Design the 10 litre chemical tank of a spraying drone, 2,000 a year. It also carries the batteries and pump. Datum: the drone's centre, nose forward, heights from the floor.

- Four brackets from below: M5 screws 144 mm either side, 40 mm ahead and behind, seat at 236 mm.
- Battery tray on a flat roof at 325 mm: M5 at 76 mm either side, 75 mm behind and 47 mm ahead, and at 128 mm either side, 47 mm ahead. Two 20 mm straps pass under it lengthwise, 35 mm either side.
- Pump on the rear, 126 mm behind: M5 at 40 mm either side, heights 221 and 263 mm. Its foot is 97 mm wide.
- Polyethylene necks with 60 and 28 mm spigots: filler 150 mm ahead, seat at 336 mm; outlet 45 mm behind, underneath, at 166 mm.
- A level switch needs a 12 mm hole low on the left.

The legs and the cables on them leave 170 mm either side at roof height, more below. The brackets carry about 150 N at rest. It must drain fully and resist farm chemicals.

A closed vessel with 14 screw points and 2,000 a year suits rotational moulding in HDPE. The plastic resists the chemicals, and the polyethylene necks can be welded on. Blow moulding would be cheaper per piece, but here the wall has to close round pins that form blind sockets. Each socket, 6 mm across and 11.5 mm deep, holds an M5 insert inside 3 mm of plastic.

The body is 360 mm wide at its belt, narrowing to 292 mm at the roof to pass between the legs. The underside slopes from all sides to a flat keel, where the outlet sits, so it drains, but for a film on the keel, the level ledges and the flat floor of the filler's bulge at the nose. Volume is about 11 litres by estimate.

Side pockets form the ledges for the brackets, and a bay in the rear takes the pump's foot. Two channels in the roof, 30 mm wide and 5 mm deep, let the straps pass under the tray. Walls are 3 mm, outer edges rounded to 10 mm.

The plastic shrinks by about 3% as it cools, and would grip the mould at upright walls in the pockets, bay and grooves. So their side walls open by 2° the way the mould leaves: down at the side pockets, up at the grooves, backward at the bay. The bay needs a mould piece of its own, which leaves with the pump's pins and keeps the pump's seat upright. The strap channels need no draft: their roundings, 4 mm at the floor and 4.5 mm at the rim, take up more than the 5 mm depth, so no wall stands upright.

Rotational moulding holds a spacing to about 0.5% at best: 1.4 mm over the brackets' 288 mm, 1.3 mm over the tray's 256 mm. Holes of 5.5 mm in brackets and tray would allow only 0.5 mm, and some tanks wouldn't bolt up. So the designers of the brackets and the tray are asked for 7 mm holes, which allow 2 mm, with M5 washers under the screw heads: 15 mm across on the tray, 10 mm on the brackets, whose ribs leave no room for more.

A 7 mm hole doesn't cover the 6 mm insert, so there the screw pulls on the insert's knurls alone. These screws are tightened to only 0.5 N m, with thread lock. That is about 500 N, or 2.7 N/mm² round an insert 10 mm long, which HDPE bears.

The model, in FreeCAD:

```python
"""Tank. The wall runs unbroken round each insert's socket."""

import math
import FreeCAD as App
import Part
from FreeCAD import Vector

RAIL_Z = 234
BRACKET_Y = 40
BRACKET_T = 4
TANK_WALL, TANK_EDGE = 3, 10
TANK_X, TANK_TAIL, TANK_NOSE, TANK_TOP, TANK_LOW = 180, -135, 170, 325, 166
TANK_TOP_X, TANK_KEEL_X, TANK_BELT = 146, 52, (248, 266)
TANK_END_X, TANK_SIDE = 122, (-58, 93)
TANK_TAIL_Z, TANK_NOSE_Z, TANK_KEEL, TANK_BROW = (207, 311), (232, 305), (-78, 10), (-100, 125)
FILLER_Y = 150
FILLER_BULGE = 84
FILLER_SEAT = 336
FILLER_D = 64
OUTLET_Y = -45
OUTLET_D = 32
NUT_D = 6
NUT_SOCKET = 11.5
LEDGE_X, LEDGE_Z, LEDGE_SCREW_X = 128, RAIL_Z + BRACKET_T / 2, 144
BAY_X, BAY_Y, BAY_TOP = 56, -126, 284
GROOVE_X, GROOVE_W, GROOVE_Y, GROOVE_LOW = 83, 12, -122, 278
CHANNEL_W, CHANNEL_DEPTH, CHANNEL_END = 30, 5, 104  # ways in the roof for the packs' straps
POCKET_DRAFT = 2  # of side pockets, bay and grooves; the channels' roundings leave no upright wall
PUMP_FEET = [(sx * 40, z) for sx in (1, -1) for z in (263, 221)]
PACK_X = 35
TRAY_BAND_Y = 47
TRAY_SCREW_X, TRAY_TAB_Y = (76, 128), -75
TRAY_SCREWS = [(s * x, y) for s in (1, -1) for x, y in ((TRAY_SCREW_X[0], TRAY_TAB_Y), (TRAY_SCREW_X[0], TRAY_BAND_Y), (TRAY_SCREW_X[1], TRAY_BAND_Y))]
FLANK = math.degrees(math.atan2(TANK_BELT[0] - TANK_LOW, TANK_X - TANK_KEEL_X))
LEVEL_X, LEVEL_Y, LEVEL_D = -100, -45, 12
UP, DOWN, BACK = Vector(0, 0, 1), Vector(0, 0, -1), Vector(0, -1, 0)


def facing(at, along):
    """A place whose z points along "along"."""
    return App.Placement(at, App.Rotation(UP, along))


TANK_NUTS = ([facing(Vector(s * LEDGE_SCREW_X, y, LEDGE_Z), DOWN) for s in (1, -1) for y in (BRACKET_Y, -BRACKET_Y)]
             + [facing(Vector(x, BAY_Y, z), BACK) for x, z in PUMP_FEET]
             + [facing(Vector(x, y, TANK_TOP), UP) for x, y in TRAY_SCREWS])
LEVEL = App.Placement(Vector(LEVEL_X, LEVEL_Y, TANK_LOW + (-LEVEL_X - TANK_KEEL_X) * math.tan(math.radians(FLANK))),
                      App.Rotation(Vector(0, 1, 0), 180 + FLANK))


def shrunk(points, inset):
    """A convex outline, moved in by inset."""
    corners = []
    for before, corner, after in zip(points[-1:] + points[:-1], points, points[1:] + points[:1]):
        u, v = (corner - before).normalize(), (after - corner).normalize()
        corners.append(corner + (v - u) * (inset / u.cross(v).Length))
    return Part.Face(Part.makePolygon(corners + corners[:1]))


def new_edges(shape, parts):
    """The edges of shape that lie on no edge of the parts it was made from."""
    old = Part.Compound([e for part in parts for e in part.Edges if not e.Degenerated])
    edges = []
    for e in shape.Edges:
        if e.Degenerated:
            continue
        p = e.valueAt(e.FirstParameter + 0.4 * (e.LastParameter - e.FirstParameter))
        if Part.Vertex(p).distToShape(old)[0] > 1e-3:
            edges.append(e)
    return edges


def tank_form(inset):
    """The tank's outside, or with inset its inside."""
    both = lambda half: half + [(-x, v) for x, v in reversed(half)]
    across = both([(TANK_KEEL_X, TANK_LOW), (TANK_X, TANK_BELT[0]), (TANK_X, TANK_BELT[1]), (TANK_TOP_X, TANK_TOP)])
    plan = both([(TANK_END_X, TANK_TAIL), (TANK_X + 20, TANK_SIDE[0] + 26), (TANK_X + 20, TANK_SIDE[1] - 26), (TANK_END_X, TANK_NOSE)])
    along = [(TANK_KEEL[0], TANK_LOW), (TANK_KEEL[1], TANK_LOW), (TANK_NOSE, TANK_NOSE_Z[0]), (TANK_NOSE, TANK_NOSE_Z[1]), (TANK_BROW[1], TANK_TOP), (TANK_BROW[0], TANK_TOP),
             (TANK_TAIL, TANK_TAIL_Z[1]), (TANK_TAIL, TANK_TAIL_Z[0])]
    # the faceted core lies one edge radius inside; rolling a ball round it rounds every edge
    core = shrunk([Vector(x, -300, z) for x, z in across], TANK_EDGE).extrude(Vector(0, 600, 0))
    core = core.common(shrunk([Vector(x, y, -400) for x, y in plan], TANK_EDGE).extrude(Vector(0, 0, 800)))
    core = core.common(shrunk([Vector(-300, y, z) for y, z in along], TANK_EDGE).extrude(Vector(600, 0, 0)))
    core = core.removeSplitter().Solids[0]
    core = core.makeOffsetShape(TANK_EDGE - inset, 0.0001, inter=True, join=0)
    pockets = []
    # each pocket: its width, length and depth, the middle of its floor, the way the mould leaves, and its draft
    for (width, length, depth), floor, leave, draft in (
            *(((80, 2 * BRACKET_Y + 44, 80), (x, 0, LEDGE_Z), DOWN, POCKET_DRAFT) for x in (LEDGE_X + 40, -LEDGE_X - 40)),
            ((2 * BAY_X, 140, 40), (0, BAY_Y, BAY_TOP - 70), BACK, POCKET_DRAFT),
            *(((GROOVE_W, 40, 80), (x, GROOVE_Y - 20, GROOVE_LOW), UP, POCKET_DRAFT) for x in (GROOVE_X, -GROOVE_X)),
            *(((CHANNEL_W, 260, 40), (x, CHANNEL_END - 130, TANK_TOP - CHANNEL_DEPTH), UP, 0) for x in (PACK_X, -PACK_X))):
        slope = math.tan(math.radians(draft))
        grow = inset + depth * slope
        a, b = width / 2 + grow, length / 2 + grow  # the mouth
        run = depth + inset
        slim = run * slope
        pocket = Part.makeWedge(-a, 0, -b, -b + slim, -a + slim, a, run, b, b - slim, a - slim)
        pocket.Placement = App.Placement(Vector(*floor) + leave * depth, App.Rotation(Vector(0, 1, 0), leave * -1))
        pockets.append(pocket.makeFillet(4 + inset, pocket.Edges))
    bulge = Part.makeCylinder(FILLER_BULGE / 2 - inset, FILLER_SEAT - TANK_NOSE_Z[0] - 6 - 2 * inset,
                              Vector(0, FILLER_Y, TANK_NOSE_Z[0] + 6 + inset))
    bulge = bulge.makeFillet(7 - inset, [e for e in bulge.Edges if isinstance(e.Curve, Part.Circle)])
    tank = core.cut(pockets).Solids[0]
    tank = tank.makeFillet(4.5 - inset, new_edges(tank, [core] + pockets))
    joined = tank.fuse(bulge).Solids[0]
    return joined.makeFillet(2 + inset, new_edges(joined, [tank, bulge]))


# each bore: where it starts, its way, its diameter and its depth
TANK_BORES = [(LEVEL.Base, LEVEL.Rotation.multVec(DOWN), LEVEL_D, TANK_WALL + 1),
              (Vector(0, FILLER_Y, FILLER_SEAT), DOWN, FILLER_D - 4, TANK_WALL + 1),
              (Vector(0, OUTLET_Y, TANK_LOW), UP, OUTLET_D - 4, TANK_WALL + 1)]


def nut_socket():
    """The blind socket for an insert, below z = 0."""
    return Part.makeCylinder(NUT_D / 2, NUT_SOCKET, Vector(0, 0, -NUT_SOCKET))


cover = Part.makeCylinder(NUT_D / 2 + TANK_WALL, NUT_SOCKET + TANK_WALL / 2, Vector(0, 0, -NUT_SOCKET - TANK_WALL))
cover = cover.makeFillet(TANK_WALL, [e for e in cover.Edges if e.CenterOfMass.z < -NUT_SOCKET])
covers = [cover.transformed(nut.toMatrix()) for nut in TANK_NUTS]

hollow = tank_form(0).cut(tank_form(TANK_WALL)).Solids[0]
tank = hollow.fuse(covers).Solids[0]
tank = tank.makeFillet(1, new_edges(tank, [hollow] + covers))
tank = tank.cut([nut_socket().transformed(nut.toMatrix()) for nut in TANK_NUTS])
tank = tank.cut([Part.makeCylinder(d / 2, depth, at, along) for at, along, d, depth in TANK_BORES])

result = tank.Solids[0]
Part.show(result)
```
